Design the saddle that carries the work table of a screwdriving robot along its Y rails. Heights count from the tops of four guide blocks, u runs along the travel and v across, from the middle. The blocks, 45 mm long, sit at u ±55, v ±26, each with M3 threads 3.5 mm deep on a 20 mm square. A fixed cover, v ±57, runs through the saddle from height 9 to 15.5. The fixture plate lies at height 27, with 4.5 mm holes at u 44 and -18, v ±62, and clearance for 4 mm dowels at (13, -62) and (30, 62). A belt clamp hangs below, with M3 threads at u -12 and 14, v 3.5. Buffers 12 mm long with M4 studs, at v ±33 and height 4, meet end plates 490 mm apart after at least 300 mm of travel. A bracket 22 mm wide and 3 mm high, its front corners rounded to a radius of 8 mm, reaches in to u -47, and 7.5 mm further in an overrun. The load is 10 kg plus 50 N; 300 a year.

The cover runs through the saddle, so the shape is a U: an 8 mm web under the cover and two 8 mm cheeks rising beside it to the fixture plate. The cheeks stand at v 58 to 66, 1 mm from the cover, a gap too narrow for a dropped screw.

It is milled from 6061-T6, with channel, cheeks, dowel holes and the guide blocks' screw holes in one set-up from above. The blocks' seat is milled from below. The buffers' threads follow in a jig.

The web is 162 mm long. That covers the blocks, which end at u ±78, and leaves 490 - 24 - 162 = 304 mm of travel. Its thickness follows from the screws: a 3 mm counterbore leaves 5 mm under the head, and an M3 x 8 then reaches 3 mm into the block. Load hardly matters: 148 N at 26 mm outside the block's screws gives about 2 MPa.

A pocket 25 mm wide and 4 mm deep, in to u -38.5, lets the bracket pass with 1 mm above it.

CAD program (CadQuery, mm):

```python
"""Y saddle. x is u and y is v; the tops of the guide blocks lie at z = 35."""

import math
import cadquery as cq

DEPTH = 500
WEB_W = 35
WEB_T = 8
SHAFT_L = 38
OUTBOARD_HALF = 11
BUFFER_L = 12
BUFFER_V = (-33, 33)
OVERRUN = 7.5  # everything but the buffers stays clear so far past each end of the travel; the controller's limits lie 2 inside it
CLAMP_FIX = [(-13, 3.5), (13, 3.5)]
BLOCK_SINK = 3  # counterbores of the guide blocks' screws
BLOCK_FIX = [(x, y) for x in (-10, 10) for y in (-10, 10)]
axis = dict(half=245, at=92, web=(-81, 81), cheeks=(-57, 81), gap=(58, 66), top=62, belt=0, motor=-210, clamp=1, rails=(-26, 26), blocks=(-55, 55))
FIXTURE_Y = 69
FIXTURE_FIX, FIXTURE_PINS = [(x, y) for x in (-62, 62) for y in (50, 112)], [(-62, 81), (62, 64)]
BED_Y = DEPTH - axis["half"]
RELIEF_DEEP = SHAFT_L + 1 - WEB_W
THREAD_PITCH = {4: 0.7}
CLEARANCE = {3: 3.4}
COUNTERBORE = {3: 6.5}
PIN_TIGHT = -0.02


def drill(d, depth, core, core_depth):
    """A blind hole down from the origin, with a smaller pointed bore below it."""
    tip = core_depth + core / 2 / math.tan(math.radians(59))
    return (
        cq.Workplane("XZ")
        .polyline([(0, 0), (d / 2, 0), (d / 2, -depth), (core / 2, -depth), (core / 2, -core_depth), (0, -tip)])
        .close()
        .revolve(360, (0, 0, 0), (0, 1, 0))
        .val()
    )


def tap(m, depth):
    """A tapped hole; it is drilled three pitches deeper."""
    return drill(m, depth, m - THREAD_PITCH[m], depth + 3 * THREAD_PITCH[m])


def ream(d, depth, deeper=1):
    """A blind reamed hole, drilled 0.2 under."""
    return drill(d, depth, round(d) - 0.2, depth + deeper)


def around(at, pattern):
    return [(at[0] + x, at[1] + y) for x, y in pattern]


def on_saddle(points):
    return [(BED_Y - axis["at"] - FIXTURE_Y - y, x) for x, y in points]


screws = on_saddle(FIXTURE_FIX)
m = 4
pins = on_saddle(FIXTURE_PINS)

(inner, outer), top, face = axis["gap"], axis["top"], WEB_W + WEB_T
left, right = axis["web"]
start, end = axis["cheeks"]

part = (
    cq.Workplane("XY", origin=((left + right) / 2, 0, WEB_W))
    .rect(right - left, 2 * outer)
    .extrude(WEB_T)
)
cheeks = (
    cq.Workplane("XY", origin=((start + end) / 2, 0, face))
    .pushPoints([(0, side * (inner + outer) / 2) for side in (-1, 1)])
    .rect(end - start, outer - inner)
    .extrude(top - face)
)
part = part.union(cheeks)

fixings = [p for u in axis["blocks"] for v in axis["rails"] for p in around((u, v), BLOCK_FIX)]
fixings += around((axis["clamp"], axis["belt"]), CLAMP_FIX)
part = (
    part.copyWorkplane(cq.Workplane("XY", origin=(0, 0, face)))
    .pushPoints(fixings)
    .cboreHole(CLEARANCE[3], COUNTERBORE[3], BLOCK_SINK)
)

cheek_tops = cq.Workplane("XY", origin=(0, 0, top))
part = part.cut(cheek_tops.pushPoints(screws).eachpoint(tap(m, 10), True))
part = part.cut(cheek_tops.pushPoints(pins).eachpoint(ream(4 + PIN_TIGHT, 6), True))

for u, way in ((left, -1), (right, 1)):
    web_end = cq.Workplane(cq.Plane((u, 0, WEB_W + WEB_T / 2), (0, 1, 0), (way, 0, 0)))
    part = part.cut(web_end.pushPoints([(v, 0) for v in BUFFER_V]).eachpoint(tap(4, 7), True))

travel_start = -axis["half"] + BUFFER_L - left  # where the buffers meet the end
relief = axis["motor"] + OUTBOARD_HALF + OVERRUN + 1 - travel_start - left  # it passes over the bearing bracket
part = part.cut(
    cq.Workplane("XY", origin=(left, axis["belt"], WEB_W))
    .rect(2 * relief, 2 * OUTBOARD_HALF + 3)
    .extrude(RELIEF_DEEP)
    .edges("|Z")
    .fillet(8.5)
)

result = part
```
